The outlet of a suction chamber is shut from below by a rubber ring, 28 mm outside, 12 mm inside and 3 mm thick. This part carries the ring on an 8 mm brass tube that runs through it and moves it. The seat is a lip from 18 to 20 mm across, around an 18 mm bore, and the whole valve moves in a 42 mm bore. A spring pulls the tube up with 40 N, and up to 1.3 bar can press from below. The valve opens 11 mm downward into oil at up to 80 °C. The ring has to be replaceable; we need 3,000 a year.

Rubber alone would dish under the load, so a disc of the same 28 mm backs it fully. The disc is 3 mm thick, and leaves 7 mm all round in the 42 mm bore for the oil.

Above it, a neck of 12 mm by 3 mm takes the ring, and a 14.4 mm collar keeps it there. The ring stretches by 20 % to pass the collar, so it needs no glue and can be changed. The collar ends in a taper that eases the ring on. It also fits inside the 18 mm seat with 1.8 mm to spare, so it never touches the lip.

I turn the part from free-cutting brass, which can be silver-brazed to the brass tube. The 8.1 mm bore is 11 mm long and gives a joint of about 276 mm². The spring loads it with 40 N, or 0.15 MPa; pressure from below goes straight through the disc and ring into the seat.

CAD program (CadQuery, mm):

```python
"""Poppet."""

import cadquery as cq

POPPET_D = 28
POPPET_NECK = 12
POPPET_PAD = 3
VENT_D = 8

collar = POPPET_NECK / 2 + 1.2
bore = (VENT_D + 0.1) / 2

# the rubber pad is stretched over its collar
poppet = (
    cq.Workplane("XZ")
    .polyline([
        (bore, -3),
        (POPPET_D / 2, -3),
        (POPPET_D / 2, 0),
        (POPPET_NECK / 2, 0),
        (POPPET_NECK / 2, POPPET_PAD),
        (collar, POPPET_PAD),
        (collar, POPPET_PAD + 1.5),
        (5, POPPET_PAD + 5),
        (bore, POPPET_PAD + 5),
    ])
    .close()
    .revolve(360, (0, 0, 0), (0, 1, 0))
)

result = poppet
```
